A gantry crane's end frame stands on two sloping members, and this is one of them. It runs at 27 degrees from vertical, from a foot seat square to its axis, centred 886 mm from the frame's centre line and 303 mm above the floor, up to a vertical sleeve face 57 mm from that line. It passes between two flat ties 114.3 mm apart, packed out to suit, at 1,505 mm above the floor. A stiffener is welded under it, starting 965 mm along the tube from the seat. The wheel pushes up with 13 kN at rated load, 12 kN of it from the lifted load, as far as 958 mm from the centre line. It must last 300,000 lifts outdoors or in; 2,000 are needed yearly.

Bending decides this part. I choose S355 square tube, 101.6 x 6.35 mm, with a modulus of about 68,000 mm3. It leaves 6.35 mm each side for packing to the ties.

Where the stiffener starts, the wheel's push acts 510 mm away. The range is 12,000 x 510 / 68,000 = 90 N/mm2, and a class 56 weld lasts about 480,000 lifts at that.

The lower end is cut square, so only the top needs an angle. There the cut lies 27 degrees from the tube's axis, to sit flat on the sleeve. That is 63 degrees from square, past our saw's 60, so one facing cut finishes it. The axis is 1,825 mm long between the two faces. The long mitre gives a joint 224 mm high on the sleeve.

The part in FreeCAD (millimetres):

```python
"""Leg. Square to the foot seat below, mitred to the sleeve above.

The tube is drawn upright: the origin is the middle of the seat, +Z runs up the tube's axis
and +Y is the side away from the sleeve.
"""

from math import radians, sin, tan

import FreeCAD as App
import Part
from FreeCAD import Vector

BASE = 1965
SLEEVE = 114.3
LEG, LEG_R, LEG_ANGLE = 101.6, 12, 27
LEG_WALL = 6.35
SIN, TAN = (f(radians(LEG_ANGLE)) for f in (sin, tan))
FOOT_L = 170
PLINTH_H = 9
FOOT_T = 14  # foot plate under the seat
FOOT_Y = (BASE - FOOT_L) / 2
SEAT = App.Placement(
    Vector(0, 0, FOOT_T + PLINTH_H), App.Rotation(Vector(1, 0, 0), LEG_ANGLE)
) * App.Placement(Vector(0, 0, LEG / 2 * TAN), App.Rotation())
LEG_L = (FOOT_Y + SEAT.Base.y - SLEEVE / 2) / SIN


def tube_section(size, wall, radius):
    # the inner and outer corners share their centres
    c = size / 2 - radius
    centres = Part.makePolygon(
        [Vector(-c, -c, 0), Vector(c, -c, 0), Vector(c, c, 0), Vector(-c, c, 0), Vector(-c, -c, 0)]
    )
    outer = centres.makeOffset2D(radius)
    inner = centres.makeOffset2D(radius - wall)
    return Part.makeFace([outer, inner], "Part::FaceMakerBullseye")


leg = tube_section(LEG, LEG_WALL, LEG_R).extrude(Vector(0, 0, LEG_L + LEG))

# everything above the mitre
low = Vector(-LEG, -LEG, LEG_L - LEG / TAN)
high = Vector(-LEG, LEG, LEG_L + LEG / TAN)
corner = Vector(-LEG, -LEG, LEG_L + LEG / TAN)
waste = Part.Face(Part.makePolygon([low, high, corner, low])).extrude(Vector(2 * LEG, 0, 0))

result = leg.cut(waste)
Part.show(result)
```
